Design the upper skin of a hub that clamps three 20 mm square arms of a multirotor. A cage of ribs stands on it.

From the hub's centre, nose to −y, M3 throughout:
- Arms at 90°, 210° and 330°: bolts at radii 58 and 108; posts at radii 88 and 110, 13.5 to either side. Two further posts at (±62, 28).
- Webs square to 30° and 150° at 63, and to 270° at 85, each with 12 x 2 tabs centred 18 either side of its middle.
- Rib pairs at 70°, 110°, 250° and 290°: bolt at radius 106; tabs 7 x 2 at radius 98, 5 either side of the line. The pairs are 12 wide and reach radius 111.
- A loom's plug, 16.3 x 4.2, must pass up near (13, −47).

An arm's two rotors lift 42 N at radius 450. Dry outdoor use; 100 a year at low cost, without tooling.

A flat plate with slots and holes does all of this, and a router cuts it from sheet without tooling. I take 2 mm quasi-isotropic carbon-epoxy. With one of an arm's two rotors at full thrust I estimate 41 MPa, so both bring 82 MPa. Phenolic laminate is cheaper, but 82 MPa is 1.6 times the 50 or so that it bears, so a 2 mm plate of it would fail under the arm's 42 N. The carbon sheet bears some 300 MPa, 3.7 times what the rotors bring. Its dust must be drawn off at the router.

The outline follows the three arms with roots that narrow to 36 mm at their ends. At the front the main edge stops at y = −89, while the cage bolts lie at about −99.6. Two ears, 18 mm wide, therefore run out to radius 113 under the front ribs and leave 3 mm on each side of a pair. The rear ribs stand on the wider rear part of the plate.

All tab slots are 2.3 mm wide, which gives the tabs 0.3 mm of play. The loom's window is 18 x 10 mm with round ends, so the plug goes through already fitted to its wires. A matching window lies on the other side, and the centre has a 36 mm opening.

The model, in CadQuery:

```python
"""Upper plate. Left and right are as seen from in front of the nose."""

import math
import cadquery as cq

PLATE = 2  # quasi-isotropic carbon-epoxy sheet; phenolic laminate is too weak
HOLE = 3.2
SLOT = PLATE + 0.3  # takes the tab of another plate
ARM_ANGLES = {"left": 210, "right": 330, "rear": 90}
ROOT_BOLTS = (58, 108)
HUB_TIP, HUB_TIP_HALF, HUB_CORNER = 116, 18, 4
HUB_FRONT = (48, -89)
HUB_WAIST = (55, 50)
HUB_EAR = (46, 106)
ROOT_POSTS, ROOT_POST_OFFSET, SIDE_POST = (88, 110), 13.5, (62, 28)
UPPER_OPENING = 36
UPPER_WINDOW_AT, UPPER_WINDOW = (13, -47), (18, 10)
SIDE_ANGLE, SIDE_WEB_R = 30, 63  # of the hub's right side, between two arms
WEB_STATIONS = {270: 85, SIDE_ANGLE: SIDE_WEB_R, 180 - SIDE_ANGLE: SIDE_WEB_R}  # direction: distance from the centre
WEB_TAB = 12
WEB_TAB_X = 18
RIB_ANGLES, RIB_GAP = (70, 110, 250, 290), 8
FOOT_TAB_R = 98
RIB_TAB = 7
CAGE_BOLT_R, EAR_R, EAR_WIDTH = 106, 113, 18


def turned(point, angle):
    """A point of the plan, turned about the hub's centre."""
    x, y = point
    c, s = math.cos(math.radians(angle)), math.sin(math.radians(angle))
    return (x * c - y * s, x * s + y * c)


def both_sides(points):
    return [(side * x, y) for x, y in points for side in (1, -1)]


HUB_POSTS = [turned((r, side * ROOT_POST_OFFSET), angle) for angle in ARM_ANGLES.values() for r in ROOT_POSTS for side in (1, -1)] + both_sides([SIDE_POST])
ROOT_HOLES = [turned((r, 0), angle) for angle in ARM_ANGLES.values() for r in ROOT_BOLTS]
CAGE_HOLES = [turned((CAGE_BOLT_R, 0), angle) for angle in RIB_ANGLES]


def hub_plate(front):
    """The plate's main outline, with three arm roots, ears for the rear ribs, bolt holes and slots for the webs."""
    root = [turned((HUB_TIP, side * HUB_TIP_HALF), ARM_ANGLES["right"]) for side in (-1, 1)]
    half = [*front, *root, HUB_WAIST, HUB_EAR, (HUB_TIP_HALF, HUB_TIP)]
    hub = (
        cq.Workplane("XY")
        .polyline([*half, *[(-x, y) for x, y in reversed(half)]])
        .close()
        .extrude(PLATE)
    )
    hub = hub.edges("|Z").filter(lambda e: abs(e.Center().y - HUB_WAIST[1]) < 0.1).fillet(20 * HUB_CORNER)
    hub = hub.edges("|Z").filter(lambda e: math.hypot(e.Center().x, e.Center().y) > HUB_TIP - 16).fillet(HUB_CORNER)
    holes = cq.Workplane("XY").pushPoints(HUB_POSTS + ROOT_HOLES).circle(HOLE / 2).extrude(PLATE)
    hub = hub.cut(holes)
    for angle, distance in WEB_STATIONS.items():
        slots = (
            cq.Workplane("XY")
            .pushPoints([turned((distance, x), angle) for x in (WEB_TAB_X, -WEB_TAB_X)])
            .slot2D(WEB_TAB + SLOT, SLOT, angle + 90)
            .extrude(PLATE)
        )
        hub = hub.cut(slots)
    return hub


def rib_slots(radius):
    """Slots for the tabs of all eight ribs at that radius."""
    pair = (
        cq.Workplane("XY")
        .pushPoints([(radius, side * (RIB_GAP + PLATE) / 2) for side in (1, -1)])
        .slot2D(RIB_TAB + SLOT, SLOT)
        .extrude(PLATE)
    )
    return [pair.rotate((0, 0, 0), (0, 0, 1), angle) for angle in RIB_ANGLES]


plate = hub_plate([HUB_FRONT])

# ears under the front ribs
ear = (
    cq.Workplane("XY")
    .center(EAR_R - 11, 0)
    .rect(22, EAR_WIDTH)
    .extrude(PLATE)
    .edges("|Z")
    .fillet(3)
)
for angle in RIB_ANGLES[2:]:
    plate = plate.union(ear.rotate((0, 0, 0), (0, 0, 1), angle))

plate = (
    plate
    .cut(cq.Workplane("XY").circle(UPPER_OPENING / 2).extrude(PLATE))
    .cut(cq.Workplane("XY").pushPoints(both_sides([UPPER_WINDOW_AT])).slot2D(*UPPER_WINDOW).extrude(PLATE))
    .cut(cq.Workplane("XY").pushPoints(CAGE_HOLES).circle(HOLE / 2).extrude(PLATE))
)
for slots in rib_slots(FOOT_TAB_R):
    plate = plate.cut(slots)

result = plate
```
